- Ends a slurry line so that a hose coupling can be screwed on and off.
- Pipe side: a welded joint to steel pipe or an elbow, 76.1 outside with a 4 mm wall. Two of the three joints are on stainless pipe.
- Hose side: a female G 2 1/2 thread, 24 mm deep, with a 64 mm bore behind it. The coupling's rim, 88 across, must stay clear of the weld.
- Carries water with sand and stones to 25 mm, at about 2 bar.
- Lives under water and is uncoupled often.
- 90 needed a year.

Abrasive water and frequent uncoupling call for a thread that doesn't rust, so I turn it from hollow bar of stainless 304, which also welds to the pipes. On a stainless coupling such a thread can gall and seize, so it must be cleaned of sand and greased with anti-seize paste each time it is coupled.

The piece is 46 long. The last 24 carry the G 2 1/2 thread for the coupling's socket. This thread is parallel and doesn't seal by itself: the nipple's flat end, 3.9 wide, must press on a flat rubber ring, 64 x 72 and 3 thick, on the socket's floor. The thread then goes 21 deep. The other 22 keep the coupling's rim off the weld. That end has the pipe's 76.1 diameter and a 1 mm chamfer for the weld.

A relief 4 wide and 71.8 across lets the threading tool run out. The bore is 64: it continues the coupling's bore without a step, and leaves 3.9 mm of wall under the relief, close to the pipe's own 4. The pipe's bore is 68.1, so a step of 2 mm remains at the weld.

The part in build123d (millimetres):

```python
"""Pipe nipple."""

from build123d import *

PIPE_D = 76.1
PIPE_THREAD = 75.2
NIPPLE_L = 46
NIPPLE_THREAD_L = 24


def half_section(*points):
    """The section of a round piece, from (radius, height) corners."""
    with BuildSketch(Plane.XZ) as section:
        Polygon(*points, align=None)
    return section.sketch


bore, r, t, neck = 32, PIPE_D / 2, PIPE_THREAD / 2, NIPPLE_L - NIPPLE_THREAD_L
with BuildPart() as nipple:
    revolve(half_section((bore, 0), (r - 1, 0), (r, 1), (r, neck - 4), (t - 1.7, neck - 4), (t - 1.7, neck), (t, neck), (t, NIPPLE_L - 1.7), (t - 1.7, NIPPLE_L), (bore, NIPPLE_L)), Axis.Z)

result = nipple.part
```
